Two joints of a robot's gripper turn on plain bearings, and one part should serve both. Each robot takes two, and one robot is built a year.
- Joint 1: a printed nylon finger, 12 mm thick, with an 8.2 mm hole. It should have 0.3 mm of end play on each side.
- Joint 2: a printed nylon wrist lug, 10.8 mm thick, with the same hole; 0.9 mm on each side is right there.
- In both, an M4 bolt with a locknut passes through and is tightened hard against a fixed wall. At the wrist this is aluminium sheet, 2.66 mm thick; at the finger it is a printed nylon boss, 14 mm across with a 4.5 mm hole.
- The joint must stay free however hard the bolt is pulled up.
- Load: about 110 N across the finger's joint when the servo stalls against that finger alone; less at the wrist.
- Slow, part-turn motion; no oil.

The bolt's clamping force has to bypass the moving part. A bush slightly longer than the part is thick does that: the bolt squeezes the bush against the wall, and the nylon turns on it. With 12 + 2 x 0.3 = 12.6 mm the finger gets its end play, and the wrist lug gets (12.6 - 10.8) / 2 = 0.9 mm.

That holds against the wrist's aluminium, but not against the finger's nylon boss. The bush's end is 7.3 mm across inside its chamfer and would have only 26 mm² on the boss. An M4 bolt pulled up hard gives about 4 kN, so 4000 / 26 = 150 MPa, and printed nylon yields at about 45 MPa: the bush would sink in, and the finger would lose its end play and bind. So at the finger a steel washer, 12 mm across and 1.6 mm thick, goes between bush and boss, and the boss's designer is asked to make the boss 1.6 mm shorter, 6.6 mm instead of 8.2. The washer spreads the force over 97 mm², which gives 41 MPa. That is close to yield, but if the nylon gives a little, the washer sinks with the bush and the finger keeps its end play. The locknut, 7 mm across flats, has just as little area on the nylon at the other end and would sink in too, so it gets the same washer under it. With that the finger's bolt has to be M4 x 40, which ends 5.1 mm past the nut: an M4 x 35 would end only 0.1 mm past it, and its length may be 0.5 mm under. The bush itself is the same in both joints.

Brass runs dry on nylon and turns easily. At 7.9 mm across it leaves 0.3 mm in the printed holes, which allows for their spread. The pressure is 110 / (7.9 x 12) = 1.2 MPa, little for nylon.

A head, 12 mm across and 2.5 mm thick, keeps the part on. The bore is 4.3 mm for the M4 bolt, and the plain end has a 0.3 mm chamfer so it finds the hole.

The model, in FreeCAD:

```python
"""Pivot bush."""

import FreeCAD as App
import Part
from FreeCAD import Vector

M4_CLEAR = 4.3
LEAD_IN = 0.3
FINGER_THICK = 12
BUSH_D = 7.9
BUSH_HEAD_D = 12
BUSH_HEAD = 2.5
BUSH_FLOAT = 0.3
BUSH_LENGTH = FINGER_THICK + 2 * BUSH_FLOAT  # at the finger the plain end stands on a 12 x 1.6 steel washer


def turned(*profile):
    """The half section through these (radius, z) corners."""
    points = [Vector(r, 0, z) for r, z in profile]
    return Part.Face(Part.makePolygon(points + points[:1]))


section = turned((M4_CLEAR / 2, 0), (BUSH_D / 2 - LEAD_IN, 0), (BUSH_D / 2, LEAD_IN), (BUSH_D / 2, BUSH_LENGTH), (BUSH_HEAD_D / 2, BUSH_LENGTH),
                 (BUSH_HEAD_D / 2, BUSH_LENGTH + BUSH_HEAD), (M4_CLEAR / 2, BUSH_LENGTH + BUSH_HEAD))

result = section.revolve(Vector(0, 0, 0), Vector(0, 0, 1), 360)
Part.show(result)
```
